- Job: the free-running front wheel of a toy jet that rolls on three wheels.
- Datum: the wheel's own centre; mm.
- Pin: steel, Ø3, fixed at both ends.
- Fork: plastic cheeks 8.7 apart at the pin.
- Toward the nose's skin there is room for a radius of 11.6 over a width of 7.4.
- The pin lies 32.6 below the jet's centre line. The two rear wheels, 87 behind it, touch the floor 43.3 below that line.
- Load: a 67 N pull away from the fork, and a 910 mm drop of the 280 g toy.
- Floor play, with wiping and sucking; no lubricant.
- 150,000 a year.

A level jet would need a radius of 10.7 mm. The wheel has 11.2 mm, which lifts the nose by 0.5 mm over the 87 mm wheelbase and still clears the nose's skin by 0.4 mm.

The hub is 8 mm wide and the tyre only 6.4 mm. Side thrust therefore lands on the small hub faces, and the tyre can't rub on the cheeks. The bore is 3.3 mm, loose enough to spin dry on the steel pin, with chamfered mouths for the rivet to enter.

Between hub and rim there is a 2 mm web, which keeps plastic and cooling time down. The hub is 7 mm across and leaves 1.85 mm of wall round the bore for the pull.

It is injection moulded in ABS and drawn along the pin. Both sides are the same, with the parting round the crown of the tyre, so it can go into the fork either way.

CAD program (CadQuery, mm):

```python
"""Nose wheel."""

import cadquery as cq

WALL = 2.0
PLAY = 0.15
LEAD = 0.4
AXLE_D = 3
NOSE_WHEEL_R = 11.2
NOSE_WHEEL_WIDTH = 6.4
NOSE_HUB = (7, 8)

rim, bore, (hub_d, hub_width) = NOSE_WHEEL_R - 3.4, AXLE_D / 2 + PLAY, NOSE_HUB
wheel = (
    cq.Workplane("XZ")
    .bezier([(NOSE_WHEEL_R, 0), (NOSE_WHEEL_R - 0.1, NOSE_WHEEL_WIDTH / 2), (rim + 0.6, NOSE_WHEEL_WIDTH / 2)])
    .lineTo(rim + 0.2, NOSE_WHEEL_WIDTH / 2)
    .lineTo(rim, WALL / 2)
    .lineTo(hub_d / 2 + 0.1, WALL / 2)
    .lineTo(hub_d / 2, hub_width / 2)
    .lineTo(bore + LEAD, hub_width / 2)
    .lineTo(bore, hub_width / 2 - LEAD)
    .lineTo(bore, 0)
    .close()
    .revolve(360, (0, 0, 0), (0, 1, 0))
    .mirror("XY", union=True)
)

result = wheel
```
